The turning column of a desktop robot arm joins a bearing at its foot to two shoulder servos. Take the turning axis and the floor's underside as datum: a bearing 42 mm across is held in the floor by clamps on three M3 screws at 25.5 mm radius, at 0 (rear) and plus and minus 127 degrees, and the level shoulder axis lies 39.5 mm ahead and 49 mm up. Both servos sit outside with their shafts inward on that axis and their ear faces 65.2 mm apart; each has a 40.4 x 20 mm case with its shaft 10.1 mm from one end, ears 54 mm long with ribs against the case, and screws on 48.5 x 10 mm. Each servo stalls at 1.0 N m, tipping reaches 1.2 N m, the arm and another servo need 52 mm clear between the sides, three flat leads must be tied to the far side, and 2,000 are built a year.

Two parallel walls on a floor make a U, so I fold it from one blank of 1.9 mm 5052-H32. The floor's 42 mm seat is bored after folding, because a laser edge isn't round enough for a bearing. Inside, the cheeks stand 61.4 mm apart.

The shoulder axis lies 11.5 mm ahead of the floor's front edge. A servo hung straight down would need a wall with no floor under it. I lay both servos back at 45 degrees, which brings their lower ears over the floor.

Each cheek has a 40.9 x 20.5 mm window with notches for the ribs, and four M3 threads. At stall each screw sees about 10 N, which 3.8 turns of thread carry easily. The cheek's end is a 24 mm radius about the shoulder axis. A slot 22 mm long lies along each bend. The far cheek has one extra 3.2 mm hole beside its slot for the leads' tie.

CAD program (FreeCAD, mm):

```python
"""Turntable."""

import math
import FreeCAD as App
import Part
from FreeCAD import Vector

T = 1.9
BEND_R = T  # inside radius of every bend
BEND = BEND_R + T  # from a bend's outer corner to the flat
RELIEF = 1.6  # the slot along a bend runs half of this into the flat on each side
M3 = 3
M3_CLEAR = 3.4
SERVO_L, SERVO_W = 40.4, 20
SERVO_AXIS = 10.1  # output from the lead's end of the case
SERVO_MID = SERVO_AXIS - SERVO_L / 2
EAR_PITCH = (48.5, 10)
SPLINE_TOP = 11.8
WINDOW_PLAY, RIB_NOTCH_L, RIB_NOTCH_W = 0.5, 3.8, 3
HORN_WEB = 1.2
HORN_FACE = SPLINE_TOP + HORN_WEB
SPLINE_FLOAT = 0.5  # the near shoulder servo's spline stands so far off the floor of its horn: it passes torque and no thrust
PIVOT_BEARING = (3, 9, 4, 10.6, 0.8)  # MF93ZZ
PIVOT_W, PIVOT_FLANGE = PIVOT_BEARING[2], PIVOT_BEARING[4]
PIVOT_PROUD = PIVOT_W - PIVOT_FLANGE - T  # the plain end stands so far out of the sheet
TURN_D = 42
CLINCH_SHORT = 3
CLINCH_LONG = 4
FLOOR_Z = 29
POST_R = 25.5
POST_ANGLES = (-127, 127, 0)
POSTS = [(POST_R * math.cos(math.radians(a)), POST_R * math.sin(math.radians(a))) for a in POST_ANGLES]
FLOOR_FRONT, FLOOR_REAR, FLOOR_SLOT = -28, 31.5, 22
SHOULDER = (-39.5, 78)
CHEEK_R, CHEEK_SLOPE = 24, -45  # the shoulder servos lie along the slope
CHEEK_NOTCH_AT, CHEEK_NOTCH_L, CHEEK_NOTCH_DEPTH = 47, 33, 4
CHEEK_SLOT_N, CHEEK_SLOT_L, CHEEK_SLOT_W = 14.3, 14, 4
CHEEK_EDGE_HOLES, CHEEK_EDGE_HOLE_N = 21, 20.5
CHEEK_RING_R, CHEEK_RING_ANGLES, CHEEK_HOLE_D = 18.7, (90, 120, 240, 270), 3.2
CHEEK_TOE, CHEEK_HEEL_R = 5, 6
CHEEK_TIE_HOLE = 36  # in the far cheek, in line with its slot
ARM_GAP = 22
ARM_OUT = ARM_GAP / 2 + T
SPIGOT_PROUD = 0.5
ELBOW_AXLE_END = ARM_OUT + SPIGOT_PROUD
HOUSING_IN = ELBOW_AXLE_END + PIVOT_PROUD
ROD_IN = HOUSING_IN + CLINCH_LONG  # the face that both bearings of the arm's push rod are clamped to
CRANK_IN = ROD_IN - CLINCH_SHORT
CRANK_OUT = CRANK_IN + T
AXLE_FLANGE_T = 1.5
NEAR_HORN = CRANK_OUT + AXLE_FLANGE_T  # the face of the near shoulder servo's horn, from the arm's middle
CHEEK_OUT = NEAR_HORN + SPLINE_FLOAT + HORN_FACE  # the cheeks are set to a gauge, within 0.3 at the shoulder
X = Vector(1, 0, 0)
Y = Vector(0, 1, 0)
Z = Vector(0, 0, 1)
EAR_HOLES = [(SERVO_MID + i * EAR_PITCH[0] / 2, j * EAR_PITCH[1] / 2) for i in (-1, 1) for j in (-1, 1)]


def side_plane(y):
    """An upright plane at y, with x to the rear and its own y up; its z points toward -y."""
    return App.Placement(Vector(0, y, 0), App.Rotation(X, 90))


def outline(corners):
    """The edges through corners (x, y) or (x, y, radius), from the first to the last."""
    points = [Vector(c[0], c[1], 0) for c in corners]
    edges = []
    start = points[0]
    for i in range(1, len(points) - 1):
        p = points[i]
        if len(corners[i]) == 3:
            radius = corners[i][2]
            u = (points[i - 1] - p).normalize()
            v = (points[i + 1] - p).normalize()
            half = u.getAngle(v) / 2
            a = p + u * (radius / math.tan(half))
            b = p + v * (radius / math.tan(half))
            middle = p + (u + v).normalize() * (radius / math.sin(half) - radius)
            edges += [Part.LineSegment(start, a).toShape(), Part.Arc(a, middle, b).toShape()]
            start = b
        else:
            edges.append(Part.LineSegment(start, p).toShape())
            start = p
    edges.append(Part.LineSegment(start, points[-1]).toShape())
    return edges


def hole(x, y, diameter):
    """A cutter through the sheet."""
    return Part.makeCylinder(diameter / 2, T + 2, Vector(x, y, -1))


def slot(x, y, length, width):
    """A cutter through the sheet for a round-ended slot along x."""
    r, h = width / 2, length / 2 - width / 2
    a, b = Vector(x - h, y - r, -1), Vector(x + h, y - r, -1)
    c, d = Vector(x + h, y + r, -1), Vector(x - h, y + r, -1)
    wire = Part.Wire([
        Part.LineSegment(a, b).toShape(),
        Part.Arc(b, Vector(x + h + r, y, -1), c).toShape(),
        Part.LineSegment(c, d).toShape(),
        Part.Arc(d, Vector(x - h - r, y, -1), a).toShape(),
    ])
    return Part.Face(wire).extrude(Z * (T + 2))


def bend_section(centre, a, b):
    """The section of a bend about centre, from direction a toward b."""
    m = (a + b).normalize()
    return Part.Face(Part.Wire([
        Part.Arc(centre + a * BEND_R, centre + m * BEND_R, centre + b * BEND_R).toShape(),
        Part.LineSegment(centre + b * BEND_R, centre + b * BEND).toShape(),
        Part.Arc(centre + b * BEND, centre + m * BEND, centre + a * BEND).toShape(),
        Part.LineSegment(centre + a * BEND, centre + a * BEND_R).toShape(),
    ]))


def servo_window():
    """Window, rib notches and tapped holes for a servo whose output is on the origin and whose lead leaves at +x."""
    window_l, window_w = SERVO_L + WINDOW_PLAY, SERVO_W + WINDOW_PLAY
    window = Part.makeBox(window_l, window_w, T + 2, Vector(SERVO_MID - window_l / 2, -window_w / 2, -1))
    notches = slot(SERVO_MID, 0, window_l + 2 * RIB_NOTCH_L, RIB_NOTCH_W)
    return window.multiFuse([notches] + [hole(x, y, M3) for x, y in EAR_HOLES]).removeSplitter()


# the shoulder servo's frame on a cheek
frame = App.Placement(Vector(SHOULDER[0], SHOULDER[1] - FLOOR_Z, 0), App.Rotation(Z, CHEEK_SLOPE))


def make_cheek():
    """One cheek, from the floor's underside; its features lie along (s) and across (n) the shoulder servo."""
    cos, sin = math.cos(math.radians(CHEEK_SLOPE)), math.sin(math.radians(CHEEK_SLOPE))

    def at(s, n):
        p = frame.multVec(Vector(s, n, 0))
        return p.x, p.y

    heel = (FLOOR_REAR - SHOULDER[0] + CHEEK_R * sin) / cos
    start, end, low = CHEEK_NOTCH_AT - CHEEK_NOTCH_L / 2, CHEEK_NOTCH_AT + CHEEK_NOTCH_L / 2, CHEEK_R - CHEEK_NOTCH_DEPTH

    # the front edge leaves the round end where its line crosses the circle again
    p = Vector(*at(0, -CHEEK_R), 0)
    d = Vector(FLOOR_FRONT, CHEEK_TOE, 0) - p
    front = p + d * (-2 * (p - frame.Base).dot(d) / d.dot(d))

    edges = outline([(front.x, front.y), (FLOOR_FRONT, CHEEK_TOE), (FLOOR_FRONT, BEND), (FLOOR_REAR, BEND),
                     (*at(heel, CHEEK_R), CHEEK_HEEL_R), (*at(end, CHEEK_R), 2), (*at(end - CHEEK_NOTCH_DEPTH, low), 2),
                     (*at(start + CHEEK_NOTCH_DEPTH, low), 2), (*at(start, CHEEK_R), 2), at(0, CHEEK_R)])
    edges.append(Part.Arc(Vector(*at(0, CHEEK_R), 0), Vector(*at(-CHEEK_R, 0), 0), front).toShape())
    sheet = Part.Face(Part.Wire(edges)).extrude(Z * T)

    cutters = [servo_window().rotated(Vector(0, 0, 0), Z, 180),
               slot(CHEEK_NOTCH_AT, CHEEK_SLOT_N, CHEEK_SLOT_L, CHEEK_SLOT_W)]
    cutters += [hole(CHEEK_NOTCH_AT + k * CHEEK_EDGE_HOLES, CHEEK_EDGE_HOLE_N, CHEEK_HOLE_D) for k in (-1, 1)]
    cutters += [hole(CHEEK_RING_R * math.cos(math.radians(a)), CHEEK_RING_R * math.sin(math.radians(a)), CHEEK_HOLE_D)
                for a in CHEEK_RING_ANGLES]
    sheet = sheet.cut(slot(0, BEND, FLOOR_SLOT, RELIEF))
    for cutter in cutters:
        sheet = sheet.cut(cutter.transformed(frame.toMatrix()))
    return sheet


length = FLOOR_REAR - FLOOR_FRONT
cheek = make_cheek()
near_cheek = cheek.transformed(side_plane(T - CHEEK_OUT).toMatrix())

# the bends, on both sides of the slot along them
bends = []
for x0, x1 in ((FLOOR_FRONT, -FLOOR_SLOT / 2), (FLOOR_SLOT / 2, FLOOR_REAR)):
    bend = bend_section(Vector(x0, CHEEK_OUT - BEND, BEND), Y, -Z).extrude(X * (x1 - x0))
    bends += [bend, bend.mirror(Vector(0, 0, 0), Y)]

# for the leads' tie
tie_hole = hole(CHEEK_TIE_HOLE, CHEEK_SLOT_N, CHEEK_HOLE_D).transformed(frame.toMatrix())
far_cheek = cheek.cut(tie_hole).transformed(side_plane(CHEEK_OUT).toMatrix())

# floor
floor = Part.makeBox(length, 2 * (CHEEK_OUT - BEND), T, Vector(FLOOR_FRONT, BEND - CHEEK_OUT, 0))
floor = floor.cut(hole(0, 0, TURN_D))
for x, y in POSTS:
    floor = floor.cut(hole(x, y, M3_CLEAR))
for y in (CHEEK_OUT - BEND, BEND - CHEEK_OUT):
    floor = floor.cut(slot(0, y, FLOOR_SLOT, RELIEF))

result = floor.multiFuse([near_cheek, far_cheek] + bends).removeSplitter()
Part.show(result)
```
